When a drone's airbag fires, a small sliding lock is pulled sideways to free a piston that a spring loads with 180 N. All distances are from the piston's axis, which the lock's line of travel meets at right angles: the piston is 9.95 mm across, and its shoulder, with a rim leaning 5 degrees so that the load urges the lock outward, stands 1.6 mm to one side of the lock's centre line. A bush of 4 mm bore lies from 5.4 to 9.4 mm, a floor with a 2.1 mm hole at 16.9 mm, and between them a return spring, 3.5 mm inside and 5.2 mm outside, holds the lock home with 31 N. Beyond the floor, a puller with an M2 thread 2.6 mm deep starts 18.1 mm out when locked, and draws with 84 N, at most 168 N. The wires that pull it also keep it from turning. The lock must engage by nearly 0.5 mm and have 0.2 mm of spare travel once free; we build 300 a year.

Engagement of 0.475 mm on a flat about 2.35 mm wide is roughly 1 mm² of contact, or 180 MPa under 180 N. That calls for a hard, ground surface: 420 stainless, turned from bar, hardened to 52 HRC, and ground on head and flat.

The head is 3.97 mm across, for the 4 mm bush. Its flat starts 1.6 mm from the centre line and leans 5 degrees like the rim, so the two meet face to face and the load pushes outward with 180 × tan 5° = 16 N, about half of the 31 N with which the return spring holds the lock home.

A 5.2 mm collar stops on the bush when the lock is home, and seats the return spring. Behind it, a 3.2 mm stem guides the spring and ends in a step that meets the floor after 0.7 mm of travel: 0.5 to get free and 0.2 to spare. The M2 end passes the floor and reaches 2 mm into the puller. At 168 N its core carries about 94 MPa. The round lock could turn in its bush, so the puller is screwed on and glued while the flat lies against the shoulder of the cocked piston; the puller's wires then keep the flat facing that way.

The model, in FreeCAD:

```python
"""Lock. Head with the leaning flat that bears the piston, collar that stops on the bush, step that stops on the floor, and the stem with its M2 thread.
The head's end lies on z = 0, and z runs outward to the puller. That end stands 4.5 mm from the piston's axis when locked, and LOCK_X from it once drawn free."""

import FreeCAD as App
import Part
from FreeCAD import Vector

CATCH_SLOPE = 5
LOCK_X = 5
LOCK_D = 3.97
LOCK_FLAT = 1.6
LOCK_STROKE = 0.5
LOCK_COLLAR = (5.2, 0.5)
LOCK_STEP = 11.7
LOCK_L = 15.6
LOCK_BUSH, BUSH_X = (4, 5.5, 4), 5.4
LOCK_HEAD = BUSH_X + LOCK_BUSH[2] + LOCK_STROKE - LOCK_X


def turned(outline):
    """A piece that is round about z, from its half section (radius, z)."""
    points = [Vector(r, 0, z) for r, z in outline]
    face = Part.Face(Part.makePolygon(points + points[:1]))
    return face.revolve(Vector(0, 0, 0), Vector(0, 0, 1), 360)


LOCK_STEP_D = 3.2

collar, seat = LOCK_COLLAR[0] / 2, LOCK_HEAD + LOCK_COLLAR[1]
lock = turned([(0, 0), (LOCK_D / 2, 0), (LOCK_D / 2, LOCK_HEAD), (collar, LOCK_HEAD), (collar, seat), (LOCK_STEP_D / 2, seat), (LOCK_STEP_D / 2, LOCK_STEP), (1, LOCK_STEP),
               (1, LOCK_L - 0.25), (0.75, LOCK_L), (0, LOCK_L)])

flat = Part.makeBox(2 * LOCK_D, LOCK_D, 2 * LOCK_HEAD - 0.6, Vector(-LOCK_D, 0, 0.3 - LOCK_HEAD))
flat.rotate(Vector(0, 0, 0), Vector(1, 0, 0), -CATCH_SLOPE)
flat.translate(Vector(0, LOCK_FLAT, 0))
lock = lock.cut(flat)

result = lock
Part.show(result)
```
